A drone's hub has two thin plates, their facing sides 40 mm apart, and its landing legs are bolted under the lower one. Alone, that plate would bend when a splayed leg is pushed outward, so a part between the plates must bring the upper one into play above each leg. Take the middle of its seat on the lower plate as datum, with x in the direction of the push. Four M4 screws go down into the leg's fitting at x = ±9, y = ±14, and two 3 mm dowels stand 2.5 mm proud at y = ±16.5. The upper plate has 4.5 mm holes at x = ±9 on the centre line. A hard landing brings 36 N m about y. The lower screws are tightened before the upper plate goes on. 1,600 are needed each year.

Over a height of 40 mm, 36 N m becomes a push of 0.9 kN at the upper plate. Two upright walls in line with that push carry it. Each is 30 mm long and 1.5 mm thick, so the pair has a section modulus of 450 mm³ and sees 36,000 / 450 = 80 MPa at its foot, well inside 6061-T6.

A closed box section gives these walls a floor and a roof in one piece. It is extruded 40 mm wide and 40 mm high, then sawn into 30 mm lengths, drilled and anodised.

The floor is 2.5 mm thick, the height to which the dowels stand up, and has holes of 4.5 and 3.1 mm. Above each floor screw the roof has an 8 mm hole, which passes the screw's head and the driver.

The 1.5 mm roof is too thin to tap. A rib 8 mm wide makes it 6 mm deep along the middle, for the two M4 threads.

CAD program (build123d, mm):

```python
"""Leg block."""

from build123d import *

DOWEL_HOLE = 3.1
CLEAR = {3: 3.4, 4: 4.5, 5: 5.5, 6: 6.6}  # holes for screws
HUB_H = 40
LEG_SCREWS = [(x, y) for x in (9, -9) for y in (14, -14)]
LEG_DOWELS = [(0, 16.5), (0, -16.5)]
BOX_L, BOX_W, BOX_WALL, BOX_FLOOR, BOX_RIB, BOX_SCREWS, DRIVER_HOLE = 30, 40, 1.5, 2.5, (8, 6), [(9, 0), (-9, 0)], 8


def rod(d, start, way, length, mode=Mode.ADD):
    """A round boss from start along way."""
    add(Solid.make_cylinder(d / 2, length, Plane(start, z_dir=way)), mode=mode)


def bore(d, start, way, length):
    rod(d, start, way, length, Mode.SUBTRACT)


def box_outline():
    """The leg block's section, outside and inside; the rib under its roof takes the upper plate's screws."""
    side, rib, roof = BOX_W / 2 - BOX_WALL, BOX_RIB[0] / 2, HUB_H - BOX_WALL
    half = [(side, BOX_FLOOR), (side, roof), (rib, roof), (rib, HUB_H - BOX_RIB[1])]
    return [(BOX_W / 2, 0), (BOX_W / 2, HUB_H), (-BOX_W / 2, HUB_H), (-BOX_W / 2, 0)], half + [(-y, z) for y, z in reversed(half)]


outside, inside = box_outline()
with BuildPart() as box:
    with BuildSketch(Plane.YZ):
        Polygon(*outside, align=None)
        Polygon(*inside, align=None, mode=Mode.SUBTRACT)
    extrude(amount=BOX_L / 2, both=True)
    for spots, d in ((LEG_SCREWS, CLEAR[4]), (LEG_DOWELS, DOWEL_HOLE)):
        for spot in spots:
            bore(d, (*spot, 0), (0, 0, 1), BOX_FLOOR)
    for spots, d, deep in ((LEG_SCREWS, DRIVER_HOLE, BOX_WALL), (BOX_SCREWS, 4, BOX_RIB[1])):
        for spot in spots:
            bore(d, (*spot, HUB_H), (0, 0, -1), deep)

result = box.part
```
